The robot toy needs a front for its body and legs. In use it swings 100° between standing and lying. Datum, standing: x from the middle, y rearward, z up from the floor.

It fixes to a back plate with its front face at y = 4.3, by screws from behind at (±18, 68) and (±16.5, 118) in x and z. Inside, a slider's front face runs at y = -2 and must not come forward. A spring 4.7 mm across lies at x = 0, y = -4.6, from z = 86 to 104, and must not bow sideways. Arm pins reach forward to y = -2.95 and cross the edge between z = 76 and 100. A badge has 2.5 mm pegs at z = 92 and 114.

The legs straddle a gearbox 24.6 mm wide, pass an opening 47.2 mm wide, and end above boots at z = 28.6. It takes a 15 N thumb. 100,000 a year.

Body and legs are one moulding in white ABS, so no joint shows between them. The front is a shallow curve of 130 mm radius with its crown at y = -9.5, and the wall is about 1.5 mm, or up to 2.5 mm under the plates. At the knee pads, which stand 1.5 mm proud and are solid behind, it is 3 mm as drawn: they would show sink marks and take about four times as long to cool. Before the mould is made, each pad must be cored 1.5 mm deep from behind, 1.5 mm inside its outline and clear of its screw boss. That boss's hole must go 1 mm deeper, as 3.5 mm of solid plastic lies ahead of it; 2.5 mm then remains, as under the plates.

The legs run from x = 13 to 22.6 mm. That clears the gearbox by 0.7 mm and the opening by 1 mm on each side, and they stop at z = 29. They are deeper than the body, back to y = 2, while the body's rim stays at y = -3.3 to leave the arms free. The rim is cut back a further 1.5 mm where the arm pins cross it.

Four bosses reach the back plate and take thread-forming screws from behind. Two ribs at x = ±2.7 mm stand along the spring, 0.4 mm off it, and end 0.2 mm ahead of the slider. They guide both.

Knee pads, plates and grooves are shaped along the mould's opening direction, so they need no slides. Two 2.6 mm holes take the badge.

CAD program (FreeCAD, mm):

```python
"""Torso front."""

import math
import FreeCAD as App
import Part
from FreeCAD import Vector

WALL = 1.5
FILLET, ROOT = 0.7, 0.4  # inside corners between walls, and at the roots of ribs
PLAY = 0.2  # between faces that run on each other
PILOT = 1.8
SCREW_BOSS = 4.8
CHEST_Y, CHEST_R, RIM_Y = -9.5, 130, -3.3  # the front's crown, its radius, its rim
ELBOW_NOTCH, ELBOW_NOTCH_Z = 1.5, (76, 100)  # the rim is cut back where the elbows pass it
BACK_Y = (4.3, 5.8)
TORSO_SCREWS = [(18, 68), (16.5, 118)]
BREAST_PEGS = [92, 114]
SLIDER_Y = (-2, 0.7)


def polar(centre, radius, angle):
    return (centre[0] + radius * math.cos(math.radians(angle)), centre[1] + radius * math.sin(math.radians(angle)))


def spot(axis, point, at):
    u, v = point[:2]
    return Vector(*{"x": (at, u, v), "y": (u, at, v), "z": (u, v, at)}[axis])


def outline(axis, points, at, grow=0.0, least=0.0, inset=0.0):
    """A closed wire through corners (u, v) or (u, v, radius), offset outward by grow. Its outer corners have the least radius or more.
    The whole, with its radii, is then offset inward by inset."""
    flat = [Vector(p[0], p[1], 0) for p in points]
    sense = math.copysign(1, sum(a.cross(b).z for a, b in zip(flat, flat[1:] + flat[:1])))
    corners = []
    for k, p in enumerate(flat):
        come, go = (p - flat[k - 1]).normalize(), (flat[(k + 1) % len(flat)] - p).normalize()
        bend = math.atan2(come.cross(go).z, come.dot(go))
        out = Vector((come + go).y, -(come + go).x, 0).normalize() * sense
        p = p + out * ((grow - inset) / math.cos(bend / 2))
        convex = math.copysign(1, bend * sense)
        radius = max(max(points[k][2] + grow * convex, 0.15) if len(points[k]) > 2 else 0, least * convex)
        if not radius:
            corners.append([p])
            continue
        radius -= inset * convex
        lead = radius * math.tan(abs(bend) / 2)
        corners.append([p - come * lead, p - out * (convex * radius * (1 / math.cos(bend / 2) - 1)), p + go * lead])
    corners = [[spot(axis, (p.x, p.y), at) for p in c] for c in corners]
    edges = []
    for this, after in zip(corners, corners[1:] + corners[:1]):
        if len(this) == 3:
            edges.append(Part.Arc(*this).toShape())
        if (after[0] - this[-1]).Length > 1e-5:
            edges.append(Part.LineSegment(this[-1], after[0]).toShape())
    return Part.Wire(edges)


def pad(axis, points, start, end, draft=0.7, grow=0.0, least=0.0):
    """An extruded outline that narrows from start to end by its draft."""
    base = outline(axis, points, start, grow, least)
    if not draft:
        return Part.Face(base).extrude(spot(axis, (0, 0), end - start))
    top = outline(axis, points, end, grow, least, abs(end - start) * math.tan(math.radians(draft)))
    faces = [Part.Face(base), Part.Face(top)]
    for low, high in zip(base.Edges, top.Edges):
        a, b = (low.valueAt(t) for t in low.ParameterRange)
        d, c = (high.valueAt(t) for t in high.ParameterRange)
        if isinstance(low.Curve, Part.Circle):  # a rounded corner leans as a cone
            turn = math.degrees(low.LastParameter - low.FirstParameter)
            faces += Part.LineSegment(a, d).toShape().revolve(low.Curve.Center, low.Curve.Axis, turn).Faces
        else:
            faces.append(Part.Face(Part.makePolygon([a, b, c, d, a])))
    return Part.makeSolid(Part.Shell(faces))


def boss(axis, centre, d, start, end, draft=0.7):
    """A round pad, d across at its start."""
    base, way, long = spot(axis, centre, start), spot(axis, (0, 0), end - start), abs(end - start)
    if not draft:
        return Part.makeCylinder(d / 2, long, base, way)
    return Part.makeCone(d / 2, d / 2 - long * math.tan(math.radians(draft)), long, base, way)


def rounded(tool, way, radius=FILLET):
    """A cutter with a fillet round the floor that it leaves, which lies furthest along way."""
    floor = max(tool.Faces, key=lambda face: face.CenterOfMass.dot(Vector(*way)))
    return tool.makeFillet(radius, floor.Edges)


def hole(axis, centre, d, start, end):
    return boss(axis, centre, d, start, end, 0)


def pilot(axis, centre, start, end):
    """A drafted hole for a self-tapping screw, with a lead-in."""
    way, mouth = math.copysign(0.3, end - start), PILOT / 2 + 0.05
    return turned(axis, centre, [(0, start), (mouth + 0.3, start), (mouth, start + way), (mouth - 0.0105 * abs(end - start - way), end), (0, end)])


def turned(axis, centre, profile):
    """A revolved profile of (radius, place along the axis)."""
    points = [spot(axis, (centre[0] + r, centre[1]), at) for r, at in profile]
    face = Part.Face(Part.makePolygon(points + points[:1]))
    return face.revolve(spot(axis, centre, 0), spot(axis, (0, 0), 1), 360)


def rect(u0, u1, v0, v1, radius=0):
    return [(u, v, radius) if radius else (u, v) for u, v in ((u0, v0), (u1, v0), (u1, v1), (u0, v1))]


def both(points):
    """The whole of an outline that is given for u >= 0."""
    return [*points, *((-p[0], *p[1:]) for p in points[::-1] if p[0])]


def pair(*solids):
    """The solids and their mirror images on the other side."""
    return [*solids, *(s.mirror(Vector(0, 0, 0), Vector(1, 0, 0)) for s in solids)]


def crown(rise, z0=20, z1=135):
    """All that lies behind the torso's curved front, raised by rise."""
    a, b, c = (Vector(*polar((0, CHEST_Y + CHEST_R), CHEST_R + rise, turn), z0) for turn in (-105, -90, -75))
    corners = [c, Vector(c.x, 12, z0), Vector(a.x, 12, z0), a]
    edges = [Part.Arc(a, b, c).toShape(), *(Part.LineSegment(p, q).toShape() for p, q in zip(corners, corners[1:]))]
    return Part.Face(Part.Wire(edges)).extrude(Vector(0, 0, z1 - z0))


def embossed(points, rise):
    """A raised field on the torso's front."""
    field = pad("y", points, CHEST_Y + max(abs(p[0]) for p in points) ** 2 / (2 * CHEST_R) + 0.6, CHEST_Y - rise, 0)
    return field.cut(crown(-0.6)).common(crown(rise))


LEG_X, CROTCH_Z, LEG_Y, ANKLE_Z = (13, 22.6), 57.5, 2, 29
FIGURE = both([(LEG_X[0], CROTCH_Z), (LEG_X[0], ANKLE_Z), (LEG_X[1], ANKLE_Z), (LEG_X[1], 62), (22.2, 76, 20), (21.6, 87, 8), (25.2, 97, 8), (25.3, 106, 3), (23, 113), (26, 122), (9.3, 122), (8.8, 126, 2)])


def torso_room():
    """What is open behind the torso's front: its hollow, the step of its rim, and the notches for the elbows."""
    hollow = pad("y", FIGURE, LEG_Y + 1, CHEST_Y - 1, 1, -WALL + 0.1, FILLET + 0.35).common(crown(-WALL))
    hollow = rounded(hollow.Solids[0], (0, -1, 0))
    crotch = pad("x", [(CHEST_Y + 1, CROTCH_Z), (RIM_Y, CROTCH_Z - 1), (RIM_Y, 50), (LEG_Y + 1, 49), (LEG_Y + 1, 64), (CHEST_Y + 1, 64)], -LEG_X[0] - 0.3, LEG_X[0] + 0.3, 0).common(crown(-WALL))  # its steps lean, as the mould shuts on them
    low, high = ELBOW_NOTCH_Z
    notch = [(RIM_Y, high + 2), (RIM_Y - ELBOW_NOTCH, high), (RIM_Y - ELBOW_NOTCH, low), (RIM_Y, low - 2)]
    return [hollow, pad("x", [(RIM_Y, 62), (LEG_Y + 1, 58), (LEG_Y + 1, 140), (RIM_Y, 140), *notch], -40, 40, 0), crotch]


front = pad("y", FIGURE, LEG_Y, CHEST_Y - 1, 1).common(crown(0))
front = front.multiFuse([
    *pair(embossed([*((13.6 + 8.3 * k / 6, 50 + 1.5 * (k % 2)) for k in range(7)), (21.9, 66), (16, 73.5), (11, 67), (11.4, 58.5), (13.6, 58.5)], 1.5),  # knee pads, serrated below
          embossed([(17.6, 74), (21, 70), (20.9, 86), (19.3, 89), (17.4, 84)], 1),  # thigh plates
          embossed([(2.2, 76), (7.5, 92), (10.6, 96), (10.8, 86), (5.4, 73.5), (3.4, 66), (2.2, 66)], 0.7),  # groin
          embossed([(10.8, 108.5), (21.6, 109.5), (21.4, 113.2), (23.6, 120.6), (10.8, 120.6)], 0.5),  # chest plates
          *(embossed(rect(x, x + 1.3, 90, 98 + (x - 13) / 4), 0.5) for x in (13, 16, 19)),
          *(embossed([(6, z), (10.4, z + 4.5), (10.4, z + 5.8), (6, z + 1.3)], 0.4) for z in (65, 68.2)),
          embossed(rect(14.6, 21, 31, 47, 1), 0.6)),  # shins
    embossed(rect(-1.7, 1.7, 59, 65, 0.8), 0.9),
]).removeSplitter()
front = front.cut(pair(*(pad("y", [(14.2, z + 3.6), (21.2, z), (21.2, z + 0.7), (14.2, z + 4.3)], -12, 0, 0).cut(crown(1.1)) for z in (53, 60))))
front = front.cut(pair(*(boss("y", (17, z), 1.6, -10, -8.5, 0) for z in (112, 117.5)), boss("y", (17.8, 37), 3, -10, -8.4, 0)))
front = front.cut(torso_room())
front = front.multiFuse(pair(*(boss("y", p, SCREW_BOSS, BACK_Y[0], CHEST_Y, -0.6).common(crown(-0.7)) for p in TORSO_SCREWS))).removeSplitter()
front = front.multiFuse(pair(pad("y", rect(2.7, 3.9, 86, 112), CHEST_Y + 1, SLIDER_Y[0] - PLAY))).removeSplitter()  # these keep the slider on its guide and its spring straight
roots = [e for e in front.Edges
         if 2.6 < abs(e.CenterOfMass.x) < 4 and abs(e.CenterOfMass.y - CHEST_Y - WALL) < 0.15 and 85.9 < e.CenterOfMass.z < 112.1]
front = front.makeFillet(ROOT, roots)
front = front.cut([*pair(*(pilot("y", p, BACK_Y[0], CHEST_Y + 3.2) for p in TORSO_SCREWS)), *(hole("y", (0, z), 2.6, -11, -7) for z in BREAST_PEGS)])

result = front.removeSplitter()
Part.show(result)
```
